This link joins a palletizing robot's shoulder and elbow, axes parallel and 1,075 mm apart. Sideways sizes run from the robot's middle plane.

- Shoulder reducer: output face at 152, 250 across, twelve M16 threads on 190; 11,500 N m peak.
- Elbow reducer: face at 200, 220 across, twelve M16 on 164; 9,300 N m peak.
- Balancer: its rod eye reaches out to 174 and pulls with 14.8 kN on a 55 mm pin, 200 behind the shoulder axis. The pin's flange has four M6 on 76 and bears at 250.
- Stops: 15 mm rubber buffers on M10 studs meet the turret's noses 266 from the shoulder axis and 60 from the middle plane, at 78° forward and 62° back. Another, on an M8 stud, meets the elbow's horn 222 below the elbow axis and 159 from the middle plane.
- A 50 mm cable bundle enters on the shoulder axis and leaves on the elbow axis, both from the outer side.
- Grease: an M8 nipple in the arm feeds each reducer. O-rings in the reducers' faces, 155 x 3 at the shoulder and 129 x 3 at the elbow, seal against the arm.
- Mastering: a gauge sets each joint's zero from a 6 mm hole, 8 deep, on either side of it. The arm's two lie at 250, in its front at the shoulder and in its rear at the elbow.

Both reducers' screws must be reachable. 300 a year, dusty halls.

Both reducers sit on the same side, so the arm is one hollow beam with two faces toward the robot and two pockets open outward. Ductile iron, sand-cast with a core, gives the hollow, the crank lug and the stop blocks together.

The beam narrows from about 312 x 157 mm to 278 x 139 below the elbow, with 13 mm walls. Taken as a box, 11,500 N m bends its narrowest part with 16 MPa; the section is there for stiffness.

Each reducer bolts to a 35 mm web in a 260 mm pocket, where a wrench reaches all twelve M16. At 100 kN each they hold 17 kN m by friction at the shoulder and 14.8 at the elbow, above both peaks. The same pockets let the cables in and out, and sheet covers on six M6 close them.

The crank lug starts at 180 mm, 6 clear of the rod's eye, and is bored 55 for the pin. Three tapped blocks carry the buffers. Faces and bores are machined from both sides.

The shoulder's mastering hole is drawn from 185 ahead of the axis, just outside the cast face, which lies at about 184 there. Drawn 8 long from 190, it would be under 2 mm deep. It ends at 175, so it is over 8 deep and still leaves the 13 mm wall closed.

The part in build123d (millimetres):

```python
"""Lower arm."""

import functools
import math
from bisect import bisect
from collections import namedtuple
from itertools import accumulate
from build123d import *

ARM = 1075
PITCH = {3: 0.5, 4: 0.7, 5: 0.8, 6: 1, 8: 1.25, 10: 1.5, 12: 1.75, 16: 2, 20: 2.5}
CLEAR = {3: 3.4, 4: 4.5, 5: 5.5, 6: 6.6, 8: 9, 10: 11, 12: 13.5, 16: 17.5, 20: 22}
HEAD = {3: 5.5, 4: 7, 5: 8.5, 6: 10, 8: 13, 10: 16, 12: 18, 16: 24, 20: 30}  # ISO 4762
GAUGE_HOLE = (6, 8)
Reducer = namedtuple("Reducer", "ratio length body flange seat back end carrier bore case_bolts out_bolts case_ring face_ring through", defaults=(False,))  # bolts: size, count, circle; O-rings: bore, cord
SHOULDER_RV = Reducer(192.75, 137, 284, 325, 75, 100, 112, 250, 48, (12, 16, 305), (16, 12, 190), (279, 3), (155, 3))
ELBOW_RV = Reducer(185, 125, 255, 295, 70, 93, 104, 220, 48, (10, 16, 275), (16, 12, 164), (250, 3), (129, 3))
DRUM_Y = 90
PIN_SEAT = 55
CRANK = 200
ARM_ROWS = [(-172, -182, 150, 156, 315, 5, 250), (30, -190, 150, 156, 315, 5, 250), (140, -208, 134, 156, 315, 5, 250), (240, -218, 104, 156, 315, 5, 250),
            (350, -218, 94, 158, 315, 5, 250), (480, -208, 94, 163, 315, 5, 250), (610, -192, 96, 168, 315, 5, 250), (720, -176, 100, 172, 315, 5, 250),
            (830, -164, 114, 176, 315, 5, 250), (950, -166, 152, 178, 315, 5, 250), (1050, -176, 178, 178, 315, 5, 250), (1253, -178, 180, 178, 315, 5, 250)]
ARM_WALL, ARM_WEB, ARM_FAR, ARM_POCKET, HEAD_FACE, CRANK_Y = 13, 35, 322, 260, 172, (180, 250)
STOP_WAY = 36
STOP_R = 266
STOP_HALF = 55
STOP_Y = 60
BACK_STOP_HALF = 35
ELBOW_STOP = (22, 205, 275)
ELBOW_STOP_R = 222
ELBOW_STOP_Y = 159
COVER_D = 296
ELBOW_DRUM_Y = 145
ADD, CUT, KEEP = Mode.ADD, Mode.SUBTRACT, Mode.INTERSECT
X, Y, Z = Vector(1, 0, 0), Vector(0, 1, 0), Vector(0, 0, 1)
ALONG = {"x": X, "y": Y, "z": Z}
MIDDLE = (0, 0)


def polar(r, angle, centre=MIDDLE):
    return (centre[0] + r * math.cos(math.radians(angle)), centre[1] + r * math.sin(math.radians(angle)))


def circle(count, d, start=0, centre=MIDDLE):
    return [polar(d / 2, start + k * 360 / count, centre) for k in range(count)]


def both(size, middle=0):
    return (middle - size, middle + size)


def spot(axis, place, height):
    """A point from its height along an axis and its two other coordinates."""
    u, v = place
    return Vector({"x": (height, u, v), "y": (u, height, v), "z": (u, v, height)}[axis])


def across(axis, height):
    return Plane(spot(axis, MIDDLE, height), Y if axis == "x" else X, -Y if axis == "y" else ALONG[axis])


def facing(point, way, x=None):
    """The place of a piece whose z points along way."""
    way = Vector(way)
    return Plane(Vector(point), x or (X if abs(way.X) < 0.9 else Y).cross(way).cross(way) * -1, way).location


def polygon(corners):
    """Corners are (u, v), or (u, v, radius)."""
    corners = [c for k, c in enumerate(corners) if c[:2] != corners[k - 1][:2]]
    with BuildSketch(mode=Mode.PRIVATE) as sketch:
        turn = sum(a[0] * b[1] - b[0] * a[1] for a, b in zip(corners, [*corners[1:], corners[0]]))
        Polygon(*[c[:2] for c in corners][::1 if turn > 0 else -1], align=None)
        for u, v, radius in (c for c in corners if len(c) == 3 and c[2]):
            fillet(sketch.vertices().sort_by_distance((u, v, 0))[0], radius)
    return sketch.sketch


def rect(us, vs, radius=0):
    return polygon([(us[0], vs[0], radius), (us[1], vs[0], radius), (us[1], vs[1], radius), (us[0], vs[1], radius)])


def disc(d, *places):
    with BuildSketch(mode=Mode.PRIVATE) as sketch:
        with Locations(*(places or [MIDDLE])):
            Circle(d / 2)
    return sketch.sketch


def link(d1, at1, d2, at2):
    """Two discs and what lies between their tangents."""
    way = math.degrees(math.atan2(at2[1] - at1[1], at2[0] - at1[0]))
    side = math.degrees(math.acos((d1 - d2) / 2 / math.dist(at1, at2)))
    with BuildSketch(mode=Mode.PRIVATE) as sketch:
        with BuildLine():
            a = ThreePointArc(*[polar(d1 / 2, way + t, at1) for t in (side, 180, -side)])
            b = ThreePointArc(*[polar(d2 / 2, way + t, at2) for t in (-side, 0, side)])
            Line(a @ 1, b @ 0)
            Line(b @ 1, a @ 0)
        make_face()
    return sketch.sketch


def slab(axis, sketch, span, mode=ADD, edge=0):
    """Extrudes a sketch along an axis between two heights; edge rounds both rims."""
    solid = extrude(across(axis, min(span)) * sketch, abs(span[1] - span[0]), dir=ALONG[axis], mode=Mode.PRIVATE).solid() if edge else None
    if edge:
        return add(solid.fillet(edge, rims(solid, Axis((0, 0, 0), ALONG[axis]))), mode=mode)
    return extrude(across(axis, min(span)) * sketch, abs(span[1] - span[0]), dir=ALONG[axis], mode=mode)


def spin(axis, profile, centre=MIDDLE, mode=ADD):
    """Revolves a profile of (diameter, height) or (diameter, height, radius) about an axis."""
    origin, out = spot(axis, centre, 0), Y if axis == "x" else X
    sketch = polygon([(p[0] / 2, *p[1:]) for p in profile])
    return revolve(Plane(origin, out, out.cross(ALONG[axis])) * sketch, Axis(origin, ALONG[axis]), mode=mode)


Holes = namedtuple("Holes", "points way d depth kind through head sink", defaults=("drill", True, None, None))


def holes(axis, places, height, way, d, depth, **more):
    """A set of holes from a face at this height; way is 1 or -1 along the axis."""
    return Holes([spot(axis, p, height) for p in places], ALONG[axis] * way, d, depth, **more)


def clear(axis, places, height, way, size, depth, sunk=0):
    return holes(axis, places, height, way, CLEAR[size], depth, head=(HEAD[size] + 1 + (size > 6), sunk) if sunk else None)


def tapped(axis, places, height, way, size, depth, through=False):
    return holes(axis, places, height, way, size, depth, kind="tap", through=through)


def reamed(axis, places, height, way, d, depth, through=False):
    return holes(axis, places, height, way, d, depth, kind="ream", through=through)


def ream_drill(d):
    return d - (0.2 if d <= 13 else 0.5)


def drill(*sets):
    for h in sets:
        with Locations(*[facing(p, -h.way) for p in h.points]):
            if h.head:
                CounterBoreHole(h.d / 2, h.head[0] / 2, h.head[1], h.depth)
            elif h.sink:
                CounterSinkHole(h.d / 2, h.sink / 2, h.depth, 90)
            else:
                Hole(h.d / 2, h.depth + h.through)
            if h.kind == "tap" and not h.through:
                Hole((h.d - PITCH[h.d]) / 2, h.depth + 2 * PITCH[h.d])
            if h.kind == "ream" and not h.through:
                Hole(ream_drill(h.d) / 2, h.depth + 1)


def gauge_hole(axis, place, height, way):
    """A hole for the mastering gauge; its fellow is in the part across the joint."""
    return reamed(axis, [place], height, way, *GAUGE_HOLE)


Mouth = namedtuple("Mouth", "point way d length")
LEAD_IN = math.tan(math.radians(30))


def mouth(axis, place, height, way, d, length=1):
    """The lead-in of a bore that begins at this height."""
    return Mouth(spot(axis, place, height), ALONG[axis] * way, d, length)


def lead_in(*mouths):
    for m in mouths:
        with Locations(facing(m.point, m.way)):
            Cone(m.d / 2 + m.length * LEAD_IN, m.d / 2 - LEAD_IN, m.length + 1, align=(Align.CENTER, Align.CENTER, Align.MIN), mode=CUT)


def rims(part, axis):
    """The edges round both ends of an extruded part."""
    levels = part.edges().group_by(axis)
    return levels[0] + levels[-1]


def section(x, y0, y1, z0, z1, n, mid, slope):
    """The outline across X at x. n: 2 an ellipse, 6 nearly square. Both halves lean in from mid by slope, the draft."""
    y, half, edges = (y0 + y1) / 2, (y1 - y0) / 2, []
    for high in (z1 - mid, z0 - mid):
        lean = min(slope * abs(high), 0.6 * half)
        turns = [k * math.pi / 400 for k in range(401)]
        rise = [abs(math.sin(t)) ** (2 / n) if 0 < k < 400 else 0 for k, t in enumerate(turns)]
        fine = [Vector(x, y + (half - lean * r) * math.copysign(abs(math.cos(t)) ** (2 / n), math.cos(t)), mid + high * r) for t, r in zip(turns, rise)]
        run = [0, *accumulate((b - a).length for a, b in zip(fine, fine[1:]))]
        spots = [(bisect(run, s := run[-1] * k / 12) - 1, s) for k in range(1, 12)]
        points = [fine[0], *(fine[i] + (fine[i + 1] - fine[i]) * ((s - run[i]) / (run[i + 1] - run[i])) for i, s in spots), fine[-1]]
        ways = [Vector(0, -lean, way * high).normalized() * (run[-1] / 12) for way in (1, -1)]
        edges.append(Edge.make_spline(points, ways, parameters=list(range(13)), scale=False))
    return Wire(edges)


def barrel(row, depth):
    """Rows that close an end as a barrel about Z."""
    x, y0, y1, z0, z1, n, mid = row
    y, out = (y0 + y1) / 2, []
    for f in (0.12, 0.2, 0.3, 0.4, 0.5, 0.6, 0.7, 0.8, 0.87, 0.93, 0.97, 0.99, 1):
        fz = 1 - (1 - f) ** 4 * 1.3
        out.append((x + depth * (1 - math.sqrt(1 - f * f)), y + (y0 - y) * f, y + (y1 - y) * f, mid + (z0 - mid) * fz, mid + (z1 - mid) * fz, n, mid))
    return out


def even(rows, count=40):
    """Rows at even steps, on curves that pass through the given ones and never overshoot them."""
    steps = [math.hypot(b[0] - a[0], max(abs(v - u) for u, v in zip(a[1:5], b[1:5]))) for a, b in zip(rows, rows[1:])]
    rates = [[(v - u) / h for u, v in zip(a, b)] for a, b, h in zip(rows, rows[1:], steps)]
    slopes = [rates[0], *([2 * p * q / (p + q) if p * q > 0 else 0 for p, q in zip(a, b)] for a, b in zip(rates, rates[1:])), rates[-1]]
    out = []
    for i in range(count):
        s, k = i * sum(steps) / (count - 1), 0
        while k < len(steps) - 1 and s > steps[k]:
            s, k = s - steps[k], k + 1
        t, h = s / steps[k], steps[k]
        out.append([(1 + 2 * t) * (1 - t) ** 2 * a + t * (1 - t) ** 2 * h * p + t * t * (3 - 2 * t) * b + t * t * (t - 1) * h * q for a, b, p, q in zip(rows[k], rows[k + 1], slopes[k], slopes[k + 1])])
    return out


def limb(rows, ends, at, wall=0, draft=1.5):
    """A smooth solid along the plane's X through rows, with a barrel at each end; with wall, the room inside it."""
    rows = [(r[0], r[1] + wall, r[2] - wall, r[3] + wall, r[4] - wall, *r[5:]) for r in rows]
    first, last = (rows[0][0] + wall, *rows[0][1:]), (rows[-1][0] - wall, *rows[-1][1:])
    rows = even([*barrel(first, ends[0] - wall), *rows[1:-1], *barrel(last, wall - ends[1])[::-1]])
    near = [(rows[max(k - 1, 0)], rows[min(k + 1, len(rows) - 1)]) for k in range(len(rows))]
    steep = [min(math.hypot(1, max(abs(b[1] - a[1]), abs(b[2] - a[2])) / (b[0] - a[0])), 4) for a, b in near]
    return Solid.make_loft([at * section(*r, math.tan(math.radians(draft)) * s) for r, s in zip(rows, steep)])


def out_bolts(r, centre=MIDDLE, between=False):
    return circle(*r.out_bolts[1:], between * 180 / r.out_bolts[1], centre)


PIN_BOLTS = 76
HEAD_AT = (0, ARM)
HUB_SEAT, HEAD_SEAT = DRUM_Y - SHOULDER_RV.seat + SHOULDER_RV.length, ELBOW_DRUM_Y - ELBOW_RV.seat + ELBOW_RV.length
ARM_ENDS = (MIDDLE, HUB_SEAT, SHOULDER_RV), (HEAD_AT, HEAD_SEAT, ELBOW_RV)
STOP_PLACE = Rot(0, -STOP_WAY, 0)
BUFFER_HOLE = Holes([(STOP_PLACE * Pos(-STOP_HALF, STOP_Y, STOP_R)).position], X.rotate(Axis.Y, -STOP_WAY), 10, 20, "tap", False)
BACK_BUFFER_HOLE, ELBOW_BUFFER_HOLE = tapped("x", [(STOP_Y, STOP_R)], BACK_STOP_HALF, -1, 10, 20), tapped("x", [(ELBOW_STOP_Y, ARM - ELBOW_STOP_R)], -ELBOW_STOP[0], 1, 8, 20)
COVER_BOLTS, BOLT_LAND, RING_LAND = (6, COVER_D - 18, 30), 28, 18
WEB_DISH, NIPPLE_R = 12, 42
NIPPLE_HOLES = [tapped("y", [(0, at[1] + side * NIPPLE_R)], seat + ARM_WEB - WEB_DISH, -1, 8, 15, through=True) for (at, seat, _), side in zip(ARM_ENDS, (-1, 1))]  # behind the covers
ARM_HOLES = [*(clear("y", out_bolts(r, at), seat + ARM_WEB, -1, 16, ARM_WEB) for at, seat, r in ARM_ENDS),
             tapped("y", [p for at, *_ in ARM_ENDS for p in circle(*COVER_BOLTS, at)], ARM_FAR, -1, 6, 13), tapped("y", circle(4, PIN_BOLTS, 45, (CRANK, 0)), CRANK_Y[1], -1, 6, 15), BUFFER_HOLE,
             BACK_BUFFER_HOLE, ELBOW_BUFFER_HOLE, *NIPPLE_HOLES, reamed("x", [(250, 0)], -185, 1, GAUGE_HOLE[0], GAUGE_HOLE[1] + 2), gauge_hole("x", (250, ARM), 180, -1)]  # the shoulder's begins just outside the sloping cast face, at about -184
ARM_MOUTHS = [mouth("y", at, seat - 5, 1, r.carrier) for at, seat, r in ARM_ENDS], mouth("y", (CRANK, 0), CRANK_Y[1], -1, PIN_SEAT)


@functools.cache
def arm_skin(wall=0):
    return limb(ARM_ROWS, (168, 178), Plane((0, 0, 0), Z, Y), wall)


@functools.cache
def arm_casting(stock=0):
    with BuildPart() as rib:
        slab("y", polygon([(-178, 120), (-192, 300, 200), (-160, 620), (64, 620), (64, 470, 60), (0, 385, 120), (-4, 180), (-90, 185, 100)]), (90, 210))
        slab("x", polygon([(210, 100), (150, 100), (104, 215, 30), (104, 270, 150), (152, 410, 400), (186, 620), (210, 620)]), both(250), KEEP)
    with BuildPart() as room:
        add(arm_skin(ARM_WALL))
        for at, seat, _ in ARM_ENDS:
            slab("y", disc(COVER_D - 14, at), (100, seat + ARM_WEB + 4), CUT)
            slab("y", disc(COVER_D - 6, at), (ARM_FAR - 24, ARM_FAR + 10), CUT)
        slab("y", disc(340, HEAD_AT), (100, HEAD_SEAT + 9), CUT)
    with BuildPart() as part:
        add(arm_skin())
        add(rib.part)
        for at, *_ in ARM_ENDS:
            slab("y", disc(COVER_D + 2, at), (260, ARM_FAR + stock))
        slab("y", Rot(0, 0, STOP_WAY) * rect(both(STOP_HALF), (232, 300), 8), (STOP_Y - 28, 200), edge=6)
        slab("y", rect(both(BACK_STOP_HALF), (232, 300), 8), (STOP_Y - 28, 200), edge=6)
        slab("y", rect(both(ELBOW_STOP[0]), [ARM - r for r in ELBOW_STOP[1:]], 6), (ELBOW_STOP_Y - 13, 186))
        slab("y", link(106, (CRANK, 0), 158, (70, 0)), (CRANK_Y[0], CRANK_Y[1] - 3), edge=6)
        slab("y", disc(PIN_BOLTS + 20, (CRANK, 0)), (CRANK_Y[1] - 10, CRANK_Y[1] + stock))
        spin("y", [(0, HUB_SEAT - 5), (280, HUB_SEAT - 5, 3), (284, 210), (0, 210)])
        spin("y", [(0, HEAD_FACE), (332, HEAD_FACE, 8), (336, HEAD_SEAT + 30), (0, HEAD_SEAT + 30)], HEAD_AT)
        add(room.part, mode=CUT)
        for at, seat, r in ARM_ENDS:
            (inner, outer), web = both(BOLT_LAND, r.out_bolts[2]), seat + ARM_WEB
            spin("y", [(0, web - WEB_DISH), (inner - 20, web - WEB_DISH), (inner, web - 2), (inner, web + stock), (outer, web + stock), (outer, web - 2), (ARM_POCKET, web - 2, 6), (ARM_POCKET, ARM_FAR + 10), (0, ARM_FAR + 10)], at, CUT)
            spin("y", [(0, seat - 8), (r.carrier - 2 * stock, seat - 8), (r.carrier - 2 * stock, seat - stock), (inner - RING_LAND, seat - stock), (inner - RING_LAND, seat + 2), (inner - RING_LAND - 16, seat + 8), (0, seat + 8)], at, CUT)
        spin("y", [(0, 160), (304, 160), (302, HEAD_SEAT - 5, 6), (0, HEAD_SEAT - 5)], HEAD_AT, CUT)
        slab("y", disc(PIN_SEAT - 2 * stock, (CRANK, 0)), (CRANK_Y[0] - 1, CRANK_Y[1] + 10), CUT)
    return part.part


with BuildPart() as part:
    add(arm_casting())
    drill(*ARM_HOLES)
    lead_in(*ARM_MOUTHS[0], ARM_MOUTHS[1])

result = part.part
```
